- Holds a 3.5 kg servo motor in a robot's aluminium forearm and lets it shift to tension a toothed belt; it also closes the opening to the belt's room.
- Datum: the motor's nominal axis and the wall's face on the belt side.
- The wall has a window, 85 mm along the belt and 82 mm across, with 8 mm corners. Round it is a flat recess of 126 mm, with four M6 threads: ±52 mm along the belt, ±51 mm across.
- The motor comes through the window from the other side, its 80 mm square flange level with the datum face. It has a 70 mm pilot, 6 mm long, and four M6 clearance holes on a 90 mm circle.
- A 0.5 mm paper seal lies under the plate.
- Travel: at least 1 mm each way.
- The belt's edge runs 21 mm above the datum face; screw heads must stay below it.
- Peak belt pull 294 N, reversing. 300 a year.

The motor has to slide while the opening stays shut, so the plate is larger than the window: a 122 mm disc. It covers the window's corners by 5 mm and has 2 mm to move in its recess.

Four slots, 9 × 6.6 mm, run along the belt and give at least 1.2 mm of travel each way. Screws with washers clamp the plate there once the belt is tight. Friction then holds the belt's pull.

The motor's screws come from the other side of the wall, so the plate itself is tapped M6 on the 90 mm circle, and no loose nuts sit beside the belt. That sets the thickness: 8 mm gives eight turns of thread and keeps the slot screws' heads about 16 mm above the wall, clear of the belt. The 70.5 mm hole lets the pilot through.

Laser cuts disc, hole and slots; the threads are drilled and tapped in a jig. Blackening is enough inside a closed room.

The model, in build123d:

```python
"""Motor 5 plate. The origin is on the motor's nominal axis, at the plate's underside: 0.5 mm above the wall's face, on the seal. x runs along the belt, z toward it."""

import math
from typing import NamedTuple
from build123d import *

STOCK = 3
LEAD_IN = 0.6  # chamfer at the mouth of every seat
PITCH = {3: 0.5, 4: 0.7, 5: 0.8, 6: 1, 8: 1.25, 10: 1.5, 12: 1.75, 16: 2}
CLEARANCE = {3: 3.4, 4: 4.5, 5: 5.5, 6: 6.6, 8: 9, 10: 11, 12: 13.5, 16: 17.5}
WASHER = {5: (5.7, 9, 1), 6: (6.4, 12, 1.6), 8: (8.4, 16, 1.6), 10: (10.5, 20, 2)}  # a bonded seal for M5; ISO 7089, 300 HV, for the others
DRILL_POINT = 140


def ring(circle, count, start=0.5):
    """Points evenly round a bolt circle; start is in pitches."""
    return tuple(polar(circle / 2, 360 * (k + start) / count) for k in range(count))


def polar(radius, degrees):
    return radius * math.cos(math.radians(degrees)), radius * math.sin(math.radians(degrees))


class Screws(NamedTuple):
    size: int
    length: int
    spots: tuple
    grip: float  # from the seat of the head or washer to the face that is tapped
    washers: bool = False

    @property
    def head(self):
        return self.grip + (WASHER[self.size][2] if self.washers else 0)


class Motor(NamedTuple):
    frame: int
    flange: int
    length: int
    cap: int
    cap_length: int
    pilot: float
    circle: int
    screw: int
    shaft: int
    shaft_length: int
    key: tuple  # DIN 6885: width, height, depth in the shaft
    end_thread: int
    rotor: tuple  # diameter, length
    torque: float
    grams: int


MOTOR_80 = Motor(80, 10, 150, 62, 18, 70, 90, 6, 19, 35, (6, 6, 3.5), 6, (44, 62), 3.18, 3500)
MOTOR_PLATE = (122, 8)
PLATE_GASKET = 0.5
PLATE_SCREWS = Screws(6, 20, [(52, 0), (0, 51), (-52, 0), (0, -51)], PLATE_GASKET + MOTOR_PLATE[1], True)


def outline(points, plane=Plane.XY):
    """A closed polygon; a third number rounds that corner."""
    with BuildSketch() as sketch:
        with BuildLine():
            Polyline([p[:2] for p in points], close=True)
        make_face()
        for x, y, radius in (p for p in points if len(p) > 2):
            fillet(sketch.vertices().sort_by_distance((x, y, 0))[0], radius)
    return plane * sketch.sketch


def discs(diameter, plane=Plane.XY, spots=((0, 0),)):
    with BuildSketch() as sketch:
        with Locations(*spots):
            Circle(diameter / 2)
    return plane * sketch.sketch


def panel(width, height, radius, plane=Plane.XY, at=(0, 0)):
    """A rectangle with round corners; an oval where the radius is half the height."""
    with BuildSketch() as sketch:
        with Locations(at):
            if radius == height / 2:
                SlotOverall(width, height)
            elif radius:
                RectangleRounded(width, height, radius)
            else:
                Rectangle(width, height)
    return plane * sketch.sketch


def turn(points, plane=Plane.XY, mode=Mode.ADD, angle=360):
    """Revolves a profile of (radius, height) about the plane's normal."""
    revolve(outline(points, Plane(plane.origin, x_dir=plane.x_dir, z_dir=-plane.y_dir)), Axis(plane.origin, plane.z_dir), angle, mode=mode)


def raise_from(sketch, plane, start, end, mode=Mode.ADD, draft=0):
    """Extrudes a flat sketch from one height over a plane to another."""
    way = plane.z_dir if end > start else -plane.z_dir
    for face in (plane.offset(start) * sketch).faces():
        extrude(face if face.normal_at().dot(way) > 0 else -face, abs(end - start), dir=way, taper=draft, mode=mode)


class Seat(NamedTuple):
    """A round cut whose floor lies in a plane.

    kind: face (open), bore (cored), pocket (from solid), spigot (round a boss), rim (beside a cored hole), groove (round a spigot),
    scallop (behind a flange, from outside).
    """
    plane: Plane
    diameter: float
    height: float
    inside: float = 0
    kind: str = "face"
    fit: bool = False


class Flat(NamedTuple):
    """An oblong face, milled down to a plane."""
    plane: Plane
    width: float
    length: float
    height: float = STOCK + 1
    cutter: int = 20


class Holes(NamedTuple):
    """kind: drill, tap, ream, or spot (a flat-bottomed cut down to the plane)."""
    plane: Plane
    spots: list
    diameter: float
    depth: float
    kind: str = "drill"
    above: float = 0
    through: float = 0  # how far the drill runs, where that is set
    pitch: float = 0

    @property
    def lead(self):
        return self.pitch or PITCH[self.diameter]

    @property
    def drill(self):
        return {"tap": lambda: round(self.diameter - self.lead + 0.01, 1),
                "ream": lambda: self.diameter - (0.2 if self.diameter <= 13 else 0.25)}.get(self.kind, lambda: self.diameter)()

    @property
    def drilled(self):
        return self.through or self.depth + {"tap": lambda: 2 * self.lead, "ream": lambda: 1}.get(self.kind, lambda: 0)()

    def profile(self):
        r, core, top = self.diameter / 2, self.drill / 2, self.above + 0.01
        if self.kind == "spot":
            return [(0, 0), (r, 0), (r, top), (0, top)]
        step = [(core, -self.depth), (r, -self.depth)] if core < r else []
        return list(dict.fromkeys([(0, -self.drilled - core / math.tan(math.radians(DRILL_POINT / 2))), (core, -self.drilled), *step, (r, top), (0, top)]))


def machine(cuts):
    """Takes the machined features off the piece that is being built."""
    for cut in cuts:
        if isinstance(cut, Flat):
            raise_from(panel(cut.width, cut.length, cut.cutter / 2 if cut.cutter < min(cut.width, cut.length) else cut.length / 2), cut.plane, 0,
                       cut.height, Mode.SUBTRACT)
        elif isinstance(cut, Seat):
            r, ri, h = cut.diameter / 2, cut.inside / 2, cut.height
            wall = [(r, h - LEAD_IN), (r + LEAD_IN, h)] if cut.fit and cut.kind != "spigot" else [(r, h)]
            boss = [(ri - LEAD_IN, h), (ri, h - LEAD_IN)] if cut.kind == "spigot" else [(ri, h)]
            turn([(ri, 0), (r, 0), *wall, *boss], cut.plane, Mode.SUBTRACT)
        else:
            hole = Solid.revolve(outline(cut.profile(), Plane.XZ).face(), 360, Axis.Z)
            add([cut.plane.location * Pos(*spot) * hole for spot in cut.spots], mode=Mode.SUBTRACT)


class Blank(NamedTuple):
    """A flat piece: its outline, thickness, cut holes as (diameter, spots), windows, what is drilled afterwards, and engraved lines."""
    rim: Sketch
    thickness: float
    holes: list
    windows: list = []
    drilled: list = []
    ticks: list = []


def through(thickness, spots, size, kind="tap", pitch=0):
    return Holes(Plane.XY.offset(thickness), spots, size, thickness + 3, kind, through=thickness + 6, pitch=pitch)


PLATE_SLOTS = [panel(CLEARANCE[6] + 2.4, CLEARANCE[6], CLEARANCE[6] / 2, at=spot) for spot in PLATE_SCREWS.spots]
MOTOR_5_PLATE = Blank(discs(MOTOR_PLATE[0]), MOTOR_PLATE[1], [(MOTOR_80.pilot + 0.5, [(0, 0)])], PLATE_SLOTS,
                      [through(MOTOR_PLATE[1], ring(MOTOR_80.circle, 4), MOTOR_80.screw)])
blank = MOTOR_5_PLATE

with BuildPart() as piece:
    raise_from(blank.rim, Plane.XY, 0, blank.thickness)
    for cutout in [discs(d, spots=spots) for d, spots in blank.holes] + blank.windows:
        raise_from(cutout, Plane.XY, 0, blank.thickness, Mode.SUBTRACT)
    for (x, start), (_, end) in blank.ticks:
        raise_from(panel(0.2, abs(end - start), 0, at=(x, (start + end) / 2)), Plane.XY, blank.thickness - 0.3, blank.thickness, Mode.SUBTRACT)
    machine(blank.drilled)

result = piece.part
```
